Satellite receivers with built-in compasses stand on thin masts above a drone's deck. This piece joins a receiver to its mast.

- Receiver: 46 mm across, 30 g, flat underneath over the middle 42 mm, without screw holes. Its 2.6 mm lead leaves downward, 19 mm from the centre.
- Mast: a 6 mm round tube on the same axis, ending 4 mm below the receiver's underside.
- The piece must not disturb the compass, and should add little mass to the mast's tip.
- Rotor vibration of about 100 Hz at most; rain and sun.
- 400 a year.

A compass right above it rules out ordinary steel, so I use aluminium, 6061-T6. The piece is round about one axis and needed 400 times a year, so it is turned from bar in one job.

The receiver has no screw holes, so adhesive tape holds it on a disc 28 mm across, 616 mm² of area for a 30 g receiver. Its edge lies 14 mm from the axis and leaves the lead, at 19 mm, free to hang straight down. The disc is 2 mm thick.

A boss 10 mm across and 12 long takes the mast in a blind 6.2 mm bore. The tube enters 10 mm, which gives 188 mm² of bond, and the bore's floor sets its height. The wall round the tube is 1.9 mm. The whole piece weighs about 5 g.

The model, in build123d:

```python
"""Mast head."""

from build123d import *

SLIP = 0.2  # play of drawn tube in its socket
MAST_D = 6
MAST_HEAD, MAST_BOSS = (28, 2), (10, 12)


def outline(points, mode=Mode.ADD):
    turn = sum(a[0] * b[1] - a[1] * b[0] for a, b in zip(points, [*points[1:], points[0]]))
    return Polygon(*(points if turn > 0 else points[::-1]), align=None, mode=mode)


def turned(points):
    """A solid of revolution about z through (radius, z) points."""
    with BuildPart() as part:
        with BuildSketch(Plane.XZ):
            outline(points)
        revolve(axis=Axis.Z)
    return part.part


hole, (d, t), (boss, h) = (MAST_D + SLIP) / 2, MAST_HEAD, MAST_BOSS

result = turned([(0, 0), (d / 2, 0), (d / 2, -t), (boss / 2, -t), (boss / 2, -t - h), (hole, -t - h), (hole, -t - 2), (0, -t - 2)])
```
